A toy's boot hangs from its body by this link, which gives a ball joint at the hip and a hinge in the boot.

Datum: centre of the boot hinge, whose axis is y; z up.

- Hip: a spherical seat of 8.8 mm at z 17.6, with a rubber ring of 6.5 bore and 1.5 cord lying level round its middle, squeezed 0.35. The leg swings 25° each way about y and 15° outward. Five mm below the seat's centre, the slot's ends are 4.5 mm from the middle.
- Boot: cheeks at y ±3.7; a pin of 4.4 mm; room of 7.6 mm radius. A ring of 5 bore and 1.5 cord against each cheek needs 0.3 squeeze.
- Two 2 mm posts in the boot, 9.2 mm from the hinge and 32.6° either side of straight down, are to stop it at ±20°.
- Loads for seconds: 70 N pull, 0.34 N m at the stops.
- 100,000 yearly, two a toy.

The slot and the 25° swing leave room for a stem of only 4 mm. A 70 N pull along it gives 70 / 12.6 = 5.6 MPa, but a pull across the boot bends it. In glass-filled nylon, I estimate only 25 to 40 N sideways with the hip on its stop. That misses the 70 N, which at the boot's middle, 15 mm below the hinge, bends the stem at the slot with 70 × 27.6 = 1930 N mm. So the link is a zinc casting, of Zamak 5: at a yield of about 230 MPa, its stem carries 230 × 4³ / 6 = 2450 N mm before it folds, which is 89 N at the boot's middle and meets the 70 N. Its skin yields sooner, at 230 × π × 4³ / 32 = 1450 N mm or 52 N, so the full pull may leave the stem slightly bent. The link weighs 7.5 g, where nylon would weigh 1.5.

The ball is 8.6 mm, with 0.1 mm of air in its seat and a groove for the ring. It is cored from above to avoid a thick lump.

The drum is 7.2 mm wide and 14.6 mm across. Its bore widens from 4.6 mm in the middle to 4.7 at the pockets, so that the casting comes off its core pins. Each face has a pocket that, with the gap to the cheek, presses the 1.5 mm cord to 1.2. A ring-shaped hollow outside each pocket evens out the walls. A cone spreads the stem's root into the drum.

Below the drum a lug, 2 mm thick and 4 mm wide, meets the posts. At 0.34 N m it takes 340 / 9.0 = 38 N, about 25 MPa at its root. The gate is at its tip.

CAD program (CadQuery, mm):

```python
"""Leg link, a zinc casting."""

import math
import cadquery as cq

draft = 0.8
play = 0.1
ring_cord, ring_squeeze, ring_groove = 1.5, 0.3, 2  # O-rings of NBR 70, fitted dry, are the friction springs of all joints
pivot_ring = 5
hip_ring = 6.5
hip_squeeze = 0.35
knee_z = 21
hip_z = 38.6
ball_core = 3.6
leg_stem = 4
hip_seat = hip_ring + 2 * (ring_cord - hip_squeeze)
hip_ball = hip_seat - 2 * play
drum_radius = 7.3
drum_width = 7.4
knee_spigot = 4.4
knee_lug = 2
knee_lug_radius = 9.2
knee_ring_room = ring_cord - ring_squeeze
leg_collar, leg_collar_top = 6.3, 9.4


def tan(degrees):
    return math.tan(math.radians(degrees))


def ring_groove_cut(bore, z):
    """A ring's groove round a shaft or ball, with drafted flanks."""
    half, flare = ring_groove / 2, 3 * tan(2)
    return (
        cq.Workplane("YZ", origin=(0, 0, z))
        .polyline([(bore / 2, -half), (bore / 2 + 3, -half - flare), (bore / 2 + 3, half + flare), (bore / 2, half)])
        .close()
        .revolve(360, (0, 0), (0, 1))
    )


def ball_hollow(z, radius, length=10):
    """Cores a ball from above."""
    cone = cq.Solid.makeCone(
        ball_core / 2, ball_core / 2 + length * tan(1), length, cq.Vector(0, 0, z - radius / 3), cq.Vector(0, 0, 1)
    )
    return cq.Workplane(obj=cone)


def make_leg_link():
    half, rim, seat, hub = drum_width / 2 - play, drum_radius - 1.1, drum_width / 2 - knee_ring_room, pivot_ring / 2 + ring_cord + play
    # The bore is drafted both ways from its middle
    face = [
        (knee_spigot / 2 + play + 0.05, seat),
        (hub, seat),
        (hub + 0.05, half),
        (hub + 0.85, half),
        (hub + 0.9, 0.9),
        (rim - 0.1, 0.9),
        (rim, half),
        (drum_radius - 0.35, half),
        (drum_radius - 0.05, half - 0.3),
    ]
    hip = hip_z - knee_z
    drum = (
        cq.Workplane("XY")
        .polyline([*((r, -y) for r, y in face), (drum_radius, 0), *reversed(face), (knee_spigot / 2 + play, 0)])
        .close()
        .revolve(360, (0, 0), (0, 1))
    )
    stem = (
        cq.Workplane("YZ")
        .polyline([
            (0, rim + 0.2),
            (leg_collar / 2, rim + 0.2),
            (leg_collar / 2, drum_radius + 0.3),
            (leg_collar / 2 - 0.3, drum_radius + 1),
            (leg_stem / 2, leg_collar_top),
            (leg_stem / 2, hip),
            (0, hip),
        ])
        .close()
        .revolve(360, (0, 0), (0, 1))
    )
    ball = cq.Workplane("XY", origin=(0, 0, hip)).sphere(hip_ball / 2)

    # the pivot's stop
    lug_height = knee_lug_radius - drum_radius + 1.6
    narrowing = 2 * 2 * tan(draft)
    lug = (
        cq.Workplane("XZ", origin=(0, 0, -(knee_lug_radius + drum_radius) / 2))
        .rect(knee_lug, lug_height)
        .workplane(offset=2)
        .rect(knee_lug - narrowing, lug_height - narrowing)
        .loft(ruled=True)
    )

    return (
        drum.union(stem)
        .union(ball)
        .cut(ring_groove_cut(hip_ring, hip))
        .cut(ball_hollow(hip, hip_ball / 2))
        .union(lug)
        .union(lug.mirror("XZ"))
    )


result = make_leg_link()
```
